- Yearly need: 30,000 sheets, stacked 10 mm long to form the iron ring under a motor's magnets.
- Datum: the shaft's axis, with the shaft's flat facing 0°.
- Shaft: 18.94 mm across, flat 8.97 mm from the axis. The stack is bonded on and must not slip round at 0.29 N m.
- Magnets: 16, evenly spaced, the first centred at 0°. Each spans 19°, from 13.53 to 15.6 mm radius, with its long edges chamfered 0.3 mm. They are bonded on by hand and then banded with tape at 15.6 mm radius.
- Field at the magnets' outer face: an estimated 0.9 T over 5.2 mm each.
- Speed: 3,030 rpm.

Sixteen magnets that are bonded by hand pull each other out of place, so the sheet itself sets their pitch. Between each two magnets 3.5 degrees remain, or 0.83 mm at the inner face. A nib 0.75 mm wide fills that gap with about 0.04 mm to spare on each side. It is 0.8 mm high, less than half the magnet, and stays well below the tape. Its corners have a 0.25 mm radius, smaller than the magnets' chamfers, so the magnets still seat on the rim.

The rim is 27 mm across and the bore 19 mm. The 4 mm between them carry half a magnet's flux at 0.9 x 2.6 / 4 = 0.6 T, far from saturation. A flat in the bore, 9 mm from the axis, keys the stack, but lines up the nibs only roughly. Its play of 0.03 mm, at the shaft flat's edge 3.0 mm from the middle, lets each sheet turn 0.6 degrees either way. That is 0.13 mm at the nibs, where the magnets have only 0.04 mm to spare, so they may not go in. A jig with straight grooves 0.77 mm wide must therefore hold the nibs in line while the stack's adhesive sets.

The sheets are M400-50A, 0.5 mm thick, 20 to a stack. At this number a progressive die pays, and the nibs cost nothing more.

CAD program (FreeCAD, mm):

```python
"""Rotor lamination."""

import math

import FreeCAD as App
import Part
from FreeCAD import Vector

SHEET = 0.5
POLES = 16
YOKE_D = 27
YOKE_BORE = 19
YOKE_FLAT = 9
NIB_W, NIB_H, NIB_R = 0.75, 0.8, 0.25  # a nib between each two magnets sets their pitch

Z = Vector(0, 0, 1)

bore = Part.makeCylinder(YOKE_BORE / 2, SHEET)
bore = bore.cut(Part.makeBox(YOKE_BORE, YOKE_BORE, SHEET, Vector(YOKE_FLAT, -YOKE_BORE / 2, 0)))

# one side of a nib on +x, from its tip down to the yoke
yoke_r = YOKE_D / 2
tip = yoke_r + NIB_H
side = NIB_W / 2
foot_y = side + NIB_R  # centre of the fillet at the nib's foot
foot_x = math.sqrt((yoke_r + NIB_R) ** 2 - foot_y**2)
foot_angle = math.atan2(foot_y, foot_x)
foot_mid = foot_angle / 2 - math.radians(135)
corner = NIB_R * math.sqrt(0.5)
upper = [
    Vector(tip, side - NIB_R, 0),
    Vector(tip - NIB_R + corner, side - NIB_R + corner, 0),
    Vector(tip - NIB_R, side, 0),
    Vector(foot_x, side, 0),
    Vector(foot_x + NIB_R * math.cos(foot_mid), foot_y + NIB_R * math.sin(foot_mid), 0),
    Vector(yoke_r * math.cos(foot_angle), yoke_r * math.sin(foot_angle), 0),
]
lower = [Vector(p.x, -p.y, 0) for p in upper]

# the nib and the yoke's rim up to the next nib
pitch = 2 * math.pi / POLES
rim_mid = Vector(yoke_r * math.cos(pitch / 2), yoke_r * math.sin(pitch / 2), 0)
rim_end = Vector(yoke_r * math.cos(pitch - foot_angle), yoke_r * math.sin(pitch - foot_angle), 0)
segment = [
    Part.Arc(lower[5], lower[4], lower[3]).toShape(),
    Part.LineSegment(lower[3], lower[2]).toShape(),
    Part.Arc(lower[2], lower[1], lower[0]).toShape(),
    Part.LineSegment(lower[0], upper[0]).toShape(),
    Part.Arc(upper[0], upper[1], upper[2]).toShape(),
    Part.LineSegment(upper[2], upper[3]).toShape(),
    Part.Arc(upper[3], upper[4], upper[5]).toShape(),
    Part.Arc(upper[5], rim_mid, rim_end).toShape(),
]

edges = []
for i in range(POLES):
    angle = (180 + 360 * i) / POLES
    edges += [e.rotated(Vector(0, 0, 0), Z, angle) for e in segment]
sheet = Part.Face(Part.Wire(edges))

lamination = sheet.extrude(Z * SHEET).cut(bore)

result = lamination
Part.show(result)
```
